In a screen door roller, this spring sits on the arm and pushes against the flat roof of the door's rail, so that the arm turns about its hinge and presses the wheel out. Measured from a 2.2 mm hole in the arm's flat web (7.6 mm wide, from 5.5 mm ahead to 12.5 mm behind), the axle is 20 mm ahead and 7 mm up, and the hinge 17 mm behind and 5 mm up; a tab's root sweeps 1.2 mm round the hinge, the tab is 1.5 mm thick and leans back 26 degrees from upright when folded in, and the side plates are 8.8 mm apart. Seen from the arm, the roof passes over the hinge at 14.8, 12.3 and 9.5 mm, measured square to the roof, sloping down to the rear by 15, 30 and 48 degrees, with the wheel in, midway and out. The wheel needs 3 N midway and some push 4 mm beyond the outermost setting; the spring lives outdoors, and 300,000 are made a year.

The roof moves a long way relative to the arm, so the spring must be long and soft. I bend it from 301 stainless strip in spring temper, which needs no plating, 0.45 mm thick and 5 mm wide.

About 72 mm works, giving 3 × 190,000 × 0.038 / 72³ = 0.058 N/mm. Midway the roof takes up 29 mm at the tip, which at that rate would yield only 1.7 N, or 1.7 × 56 / 33 = 2.9 N at the wheel, with the levers measured along the roof. But the leaf then lies down on the roof from 38 mm past the knee, and so is stiffer. Foot, riser and knee give about 19.4 of the 33 degrees between leaf and roof, which leaves 13.6 degrees (0.238 rad) at the knee. The leaf thus yields 2 × 190,000 × 0.038 × 0.238 / 38.3² = 2.34 N at 45 mm from the hinge, or 2.34 × 45 / 33 = 3.2 N at the wheel, with little to spare. The push fades out 4.9 mm beyond the outermost setting. With the wheel in, the stress is about 900 MPa, against a yield near 1,200.

The foot takes a 2 mm rivet and widens to 7.2 mm round its hole. Its toe reaches 5 mm ahead to bear on the web. The riser leans back at 58 degrees and passes 1.5 mm from the hinge, clear of the tab's root; only the knee touches the tab, when that is folded in. The tip curves at 25 mm radius so that it slides on the roof. The bends are 2.5 mm outside, over four thicknesses inside.

CAD program (CadQuery, mm):

```python
"""Leaf spring.

The origin is the rivet hole, on top of the web, with X to the rear and Z up.
PIVOT, WEB_TOP and RIVET_X are measured from the axle instead.
"""

from math import cos, radians, sin
import cadquery as cq

PIVOT = cq.Vector(37, -2)
WEB_TOP = -7
RIVET_PLAY = 0.2
TAB_T = 1.5
TAB_LEAN = 26
LEAF_T, LEAF_W, LEAF_LENGTH, LEAF_LEAN = 0.45, 5, 51.5, 27
TIP_R, TIP_ANGLE, TIP_FLAT = 25, 20, 2.5
BEND_R, KNEE_AT, HEEL_ANGLE = 2.5, 7.4, 58  # the riser falls away from the tab, clear of its foot
FOOT_W, TOE = 7.2, 5  # the foot is wide round its rivet, and its toe bears on the web
RIVET_X = 20
RIVET_D = 2


def polar(length, angle):
    return cq.Vector(length * cos(radians(angle)), length * sin(radians(angle)))


def chord(radius, heading, turn):
    """From start to end of an arc that sets off at heading and turns left."""
    return polar(2 * radius * sin(radians(turn / 2)), heading + turn / 2)


KNEE_ANGLE = 90 + LEAF_LEAN - HEEL_ANGLE
KNEE = PIVOT + polar(KNEE_AT, 90 - TAB_LEAN) + polar(TAB_T / 2 + BEND_R, 180 - TAB_LEAN)
RISER = (KNEE.y - WEB_TOP - BEND_R) / sin(radians(HEEL_ANGLE))
HEEL = KNEE - polar(RISER, HEEL_ANGLE)
FOOT = HEEL.x - RIVET_X
LEAF_ANGLE = 90 + LEAF_LEAN
END_ANGLE = LEAF_ANGLE + TIP_ANGLE

leaf = (
    cq.Workplane("XZ")
    # up the outside of the bends
    .moveTo(-TOE, 0)
    .lineTo(FOOT, 0)
    .tangentArcPoint(chord(BEND_R, 0, HEEL_ANGLE))
    .polarLine(RISER, HEEL_ANGLE)
    .tangentArcPoint(chord(BEND_R, HEEL_ANGLE, KNEE_ANGLE))
    .polarLine(LEAF_LENGTH, LEAF_ANGLE)
    .tangentArcPoint(chord(TIP_R, LEAF_ANGLE, TIP_ANGLE))
    .polarLine(TIP_FLAT, END_ANGLE)
    # across the tip and back down the inside
    .polarLine(LEAF_T, END_ANGLE + 90)
    .polarLine(TIP_FLAT, END_ANGLE + 180)
    .tangentArcPoint(-chord(TIP_R - LEAF_T, LEAF_ANGLE, TIP_ANGLE))
    .polarLine(LEAF_LENGTH, LEAF_ANGLE + 180)
    .tangentArcPoint(-chord(BEND_R - LEAF_T, HEEL_ANGLE, KNEE_ANGLE))
    .polarLine(RISER, HEEL_ANGLE + 180)
    .tangentArcPoint(-chord(BEND_R - LEAF_T, 0, HEEL_ANGLE))
    .lineTo(-TOE, LEAF_T)
    .close()
    .extrude(LEAF_W / 2, both=True)
)

foot = (
    cq.Workplane("XY")
    .polyline([(-TOE, 0), (-TOE, FOOT_W / 2), (RIVET_D, FOOT_W / 2), (FOOT, LEAF_W / 2), (FOOT, 0)])
    .mirrorX()
    .extrude(LEAF_T)
)

rivet_hole = cq.Workplane("XY").circle((RIVET_D + RIVET_PLAY) / 2).extrude(2 * LEAF_T)

result = leaf.union(foot).cut(rivet_hole)
```
